The hood of an outdoor transformer overhangs its sill, and the gap behind the hood's front must be closed from above by a part that also carries a seal. Forward of the tank's face, the hood's front panel has its inner face at 500 mm and the sill's 2 mm upright lip stands at 436 to 438, with its top at z 118; the hood's sides are 996 apart inside. A foam strip 16 wide and 10 thick is glued under the part over the lip, which must press 2.5 into it along the whole width, and a 2 mm hanging barrier plate is welded to the part with its front face at 420. A thousand a year are needed.

The part is a shelf from the front panel back to the barrier, 80 mm deep and 996 wide. Its underside lies at z 118 + 10 − 2.5 = 125.5, which gives the foam its squeeze.

An even squeeze needs a shelf that doesn't sag in the middle. Flat 2 mm sheet of this depth has a second moment of only 53 mm⁴. Turning the rear edge up to 12 mm raises it to about 860 mm⁴, some sixteen times, for one bend. The upturned edge also gives the barrier a flat face to be welded to, at the required 420.

Mild steel S235, 2 mm thick, is laser cut and folded with a 2 mm inside radius. It is welded in place and powder coated with the hood, so its cut edges are covered too.

The model, in OpenSCAD:

```openscad
// Front baffle. x = 0 is its middle, y = 0 the inner face of the hood's front panel, 500 forward of the tank's face,
// and y runs back toward the tank; z = 0 is the shelf's underside, which lies at z 125.5 in the transformer.

$fn = 96;

TANK_W = 1000;
SHEET = 2;  // sill and hood
HOOD_BACK = -16;
HOOD_D = 486;
HOOD_FRONT = HOOD_BACK - HOOD_D;
HOOD_IN_W = TANK_W - 2 * SHEET;
SHELF_Y = -420;
BAFFLE_FLANGE = 12;

function arc(centre, radius, from, to) =
    let (steps = $fn / 4)
    [for (i = [0 : steps])
        let (a = from + (to - from) * i / steps)
        centre + radius * [cos(a), sin(a)]];

// A strip with one upward bend of the given inside radius; length and height are outside sizes.
module bent_section(length, height, thick, radius) {
    outer = radius + thick;
    centre = [length - outer, outer];
    polygon(concat(
        [[0, 0]],
        arc(centre, outer, -90, 0),
        [[length, height], [length - thick, height]],
        arc(centre, radius, 0, -90),
        [[0, thick]]
    ));
}

edge = SHELF_Y - HOOD_FRONT - 1.5 * SHEET;  // middle of the flange

rotate([90, 0, 90])
    linear_extrude(height = HOOD_IN_W, center = true)
        bent_section(edge + SHEET / 2, BAFFLE_FLANGE, SHEET, SHEET);
```
